Shaft of a 400 W servo motor: 3,000 rpm, 3.8 N m peak, 400 a year. Distances are from the rear face of the front bearing, forwards positive.

- Front bearing 6202 (bore 15), 0 to 11, pushed on from the front.
- Lip seal for a 15 mm shaft, 12.5 to 19.5; grease in front of it.
- A sun gear is pressed into the front end, its teeth starting at 21.3. It has a ground shank, 7.02 × 7 mm, then a knurled tip, 6.02 × 3 mm. It must not swell the front bearing's seat.
- Rotor, bore 18, -13 to -53, fitted from the rear and held by its fit alone.
- Rear bearing 6002 (bore 15), -61 to -70.
- Brake hub, bore 8, with a 2 × 2 × 8 key centred at -80.5; 1.6 N m.
- Magnet holder seated at -88.5, stem 2.97 × 5 mm, bonded in.

Everything slides on from one end or the other, so the diameters fall away from a 20 mm collar. Its front face stops the front bearing and its rear face the rotor. The rotor seat is 18.035 mm, which gives 0.035 mm of interference. Behind it a 17.6 mm neck lets the rotor pass freely and forms the rear bearing's shoulder.

The sun's stepped hole is 11 mm deep, and the pressed length ends 0.3 mm in front of the bearing's seat. The sun still swells the seal's track slightly. That track is therefore 14.98 mm, so the bearing slides over it.

The shaft is 42CrMo4, turned and milled. Only the seal's track is induction hardened, to 52 HRC, against wear by the lip; then the seats are ground. The 8 mm tail has a keyway 1.2 mm deep. The brake's 1.6 N m puts about 16 MPa of shear in the plain tail. A 3 mm hole, 6 mm deep, takes the magnet holder's stem.

CAD program (CadQuery, mm):

```python
"""Motor shaft, front end up. Its rear end is z = 0, so the rear face of the front bearing lies at z = 88.5; the Z_ levels count from 13.5 below the rear end."""

import cadquery as cq

PRESS = 0.02
TIGHT = 0.035  # interference in an H7 bore where the fit alone holds the part: the rotor
K5 = 0.01
FRONT_BEARING, REAR_BEARING = (15, 35, 11), (15, 32, 9)  # 6202, 6002
INPUT_SEAL = (15, 26, 7)
SUN1_SHANK_D, SUN1_SHANK_L, KNURL_D, KNURL_L = 7, 7, 6, 3  # a ground shank and a straight-knurled tip, pressed in at any angle; both end above the front bearing
STACK_L = 40
Z_STACK = 49
ROTOR_BORE = 18
Z_FRONT_BEARING = 102
Z_REAR_BEARING = 32
Z_SHAFT, Z_SHAFT_TOP, TAIL_D, SHAFT_NECK_D, SHAFT_COLLAR_D = 13.5, 123.3, 8, 17.6, 20
TRACK_D = INPUT_SEAL[0] - 0.02  # the first sun swells the seal's track by 0.01, and the front bearing still slides over it
KEY_W, KEY_L, KEY_DEPTH, Z_KEY = 2, 8, 1.2, 21.5  # DIN 6885
STEM_D = 3
STEM_L = 5
EDGE, KNURL_EDGE, TOP_EDGE = 0.3, 0.2, 1  # chamfers

Z_TAIL_TOP = Z_REAR_BEARING - 0.5
Z_REAR_HUB_TOP = Z_REAR_BEARING + REAR_BEARING[2]
Z_STACK_TOP = Z_STACK + STACK_L
Z_FRONT_HUB_TOP = Z_FRONT_BEARING + FRONT_BEARING[2]
Z_STEM_TOP = Z_SHAFT + STEM_L + 1
Z_SHANK = Z_SHAFT_TOP - SUN1_SHANK_L
Z_SUN1 = Z_SHANK - KNURL_L

tail_r = (TAIL_D - PRESS) / 2
rear_hub_r = (REAR_BEARING[0] + K5) / 2
neck_r = SHAFT_NECK_D / 2
rotor_r = (ROTOR_BORE + TIGHT) / 2
collar_r = SHAFT_COLLAR_D / 2
front_hub_r = (FRONT_BEARING[0] + K5 / 2) / 2
track_r = TRACK_D / 2
stem_r, knurl_r, shank_r = STEM_D / 2, KNURL_D / 2, SUN1_SHANK_D / 2

# radius and height along the outside, from the bottom up
outside = [
    (tail_r - EDGE, Z_SHAFT),
    (tail_r, Z_SHAFT + EDGE),
    (tail_r, Z_TAIL_TOP),
    (rear_hub_r - EDGE, Z_TAIL_TOP),
    (rear_hub_r, Z_TAIL_TOP + EDGE),
    (rear_hub_r, Z_REAR_HUB_TOP),
    (neck_r - EDGE, Z_REAR_HUB_TOP),
    (neck_r, Z_REAR_HUB_TOP + EDGE),
    (neck_r, Z_STACK),
    (rotor_r, Z_STACK),
    (rotor_r, Z_STACK_TOP),
    (collar_r - EDGE, Z_STACK_TOP),
    (collar_r, Z_STACK_TOP + EDGE),
    (collar_r, Z_FRONT_BEARING - EDGE),
    (collar_r - EDGE, Z_FRONT_BEARING),
    (front_hub_r, Z_FRONT_BEARING),
    (front_hub_r, Z_FRONT_HUB_TOP),
    (track_r, Z_FRONT_HUB_TOP),
    (track_r, Z_SHAFT_TOP - TOP_EDGE),
    (track_r - TOP_EDGE, Z_SHAFT_TOP),
]

# the bores, from the top down
bore = [
    (shank_r + EDGE, Z_SHAFT_TOP),
    (shank_r, Z_SHAFT_TOP - EDGE),
    (shank_r, Z_SHANK - 0.5),
    (knurl_r + KNURL_EDGE, Z_SHANK - 0.5),
    (knurl_r, Z_SHANK - 0.5 - KNURL_EDGE),
    (knurl_r, Z_SUN1 - 1),
    (0, Z_SUN1 - 1),
    (0, Z_STEM_TOP),
    (stem_r, Z_STEM_TOP),
    (stem_r, Z_SHAFT + EDGE),
    (stem_r + EDGE, Z_SHAFT),
]

shaft = (
    cq.Workplane("XZ", origin=(0, 0, -Z_SHAFT))
    .polyline(outside + bore)
    .close()
    .revolve(360, (0, 0), (0, 1))
)

keyway = (
    cq.Workplane("YZ", origin=(TAIL_D / 2 - KEY_DEPTH, 0, Z_KEY - Z_SHAFT))
    .slot2D(KEY_L, KEY_W - PRESS, 90)  # P9
    .extrude(KEY_W)
)

result = shaft.cut(keyway)
```
